- Sits between a flange motor and the support of a vacuum pump. It lines the two up and lets in cooling air for a fan behind it.
- The motor's flange face must stand 16 mm in front of the support's face.
- Motor: IEC 100 B5, flange 250 mm, spigot 180 mm across and 4 mm high.
- Support: 180 mm bore, open to the fan.
- Four M12 studs on a 215 mm circle, at 45° to the vertical, run from the support through this part and the motor's flange.
- Fan: 160 mm across, on the shaft. Its blades begin 8 mm inside the support's face and draw air in at the middle.
- Fingers: air openings no wider than 8 mm, and at least 20 mm from the fan.
- Load: 14.7 N m of torque and an overhung motor of 21 kg.
- Indoors, 10 to 40 °C. Make 1,000 a year.

Two spigot fits and an air inlet have to share 22 mm of length. I make a ring 240 mm across, sand cast in iron, then turned and milled. It weighs only about 2.1 kg, so a lighter metal would gain little.

One side has a 180 mm recess, 5 mm deep, for the motor's 4 mm spigot. The other has a 179.84 mm spigot for the support. Both are turned, in line with each other, because they set how well the motor and pump shafts line up.

Air enters through four slots in the motor-side face, each 110 mm wide and 8 mm deep, 3,520 mm² in all. They lie between the studs and leave 14 mm of metal beside each stud hole. Further in they deepen to 11.5 mm, so that the air gets past the motor's spigot.

A 6 mm web with a 110 mm eye leads the air to the middle of the fan. It ends 2 mm from the blades, so little air slips back. From slot to eye is 65 mm, well over the 20 mm asked.

CAD program (build123d, mm):

```python
"""Motor adapter."""

from math import cos, radians, sin, tan
from typing import NamedTuple
from build123d import *

MOTOR_X = -16
SPIGOT_D = 180
MOTOR_PCD = 215
ADAPTER_D, ADAPTER_BORE, ADAPTER_EYE = 240, 166, 110
AIR_W = 110
AIR_DEPTH = 11.5
AIR_MOUTH = 8  # ISO 13857: behind such a slot the fan may be 20 away
POINT, LARGEST_DRILL = tan(radians(20)), 25  # slope of a drill's point; larger drills are flat
LEAD = tan(radians(30))  # slope of a lead-in
UP = (Align.CENTER, Align.CENTER, Align.MIN)
CUT = Mode.SUBTRACT
WAYS = {"+X": (1, 0, 0), "-X": (-1, 0, 0), "+Y": (0, 1, 0), "-Y": (0, -1, 0), "+Z": (0, 0, 1), "-Z": (0, 0, -1)}


class Holes(NamedTuple):
    """Holes of one size. how: drill, ream, flat (a milled recess) or bore (a fit); a pitch means tapped; lead: width of the lead-in."""
    name: str
    places: list
    way: str
    d: float
    depth: float
    how: str = "drill"
    pitch: float = 0
    thread: float = 0
    lead: float = 0

    @property
    def core(self):
        return self.d if self.how == "ream" else round(self.d - self.pitch + 0.01, 1)


def at(points, z):
    return [(u, v, z) for u, v in points]


def bolt_circle(d, count, start=45, x=0):
    angles = [radians(start + 360 * k / count) for k in range(count)]
    return [(x + d / 2 * cos(a), d / 2 * sin(a)) for a in angles]


def drill(table, point=POINT):
    for h in table:
        with Locations(*[Plane(p, z_dir=WAYS[h.way]) for p in h.places]):
            Cylinder(h.core / 2, h.depth, align=UP, mode=CUT)
            if h.pitch:
                Cylinder(h.d / 2, h.thread, align=UP, mode=CUT)
            if h.lead:
                Cone(h.d / 2 + h.lead, h.d / 2, h.lead / LEAD, align=UP, mode=CUT)
            if h.how == "drill" and point and h.core <= LARGEST_DRILL:
                with Locations((0, 0, h.depth)):
                    Cone(h.core / 2, 0, h.core / 2 * point, align=UP, mode=CUT)


def turned(profile):
    """A closed (radius, z) profile, revolved."""
    with BuildPart() as piece:
        with BuildSketch(Plane.XZ):
            Polygon(*profile, align=None)
        revolve(axis=Axis.Z)
    return piece.part


MOTOR_BOLTS = bolt_circle(MOTOR_PCD, 4)
POCKET_R = 11
ADAPTER_OUTSIDE = [(ADAPTER_D / 2, MOTOR_X), (ADAPTER_D / 2, 0), (SPIGOT_D / 2 - 0.08, 0), (SPIGOT_D / 2 - 0.08, 5), (SPIGOT_D / 2 - 1, 6)]
ADAPTER_INSIDE = [(ADAPTER_EYE / 2, 6), (ADAPTER_EYE / 2, 0), (ADAPTER_BORE / 2, 0), (ADAPTER_BORE / 2, MOTOR_X + 5),
                  (SPIGOT_D / 2, MOTOR_X + 5), (SPIGOT_D / 2, MOTOR_X)]
ADAPTER_HOLES = [Holes("motor bolts", at(MOTOR_BOLTS, MOTOR_X), "+Z", 13.5, 21)]
AIR_WINDOWS = [(place * Rectangle(82, AIR_W), AIR_MOUTH) for place in PolarLocations(SPIGOT_D / 2, 4)]
AIR_WINDOWS += [(place * RectangleRounded(56, AIR_W, POCKET_R), AIR_DEPTH) for place in PolarLocations(72, 4)]  # round the motor's spigot

with BuildPart() as adapter:
    add(turned(ADAPTER_OUTSIDE + ADAPTER_INSIDE))
    for air_window, depth in AIR_WINDOWS:
        extrude(Pos(0, 0, MOTOR_X) * air_window, amount=depth, mode=CUT)
    drill(ADAPTER_HOLES)

result = adapter.part
```
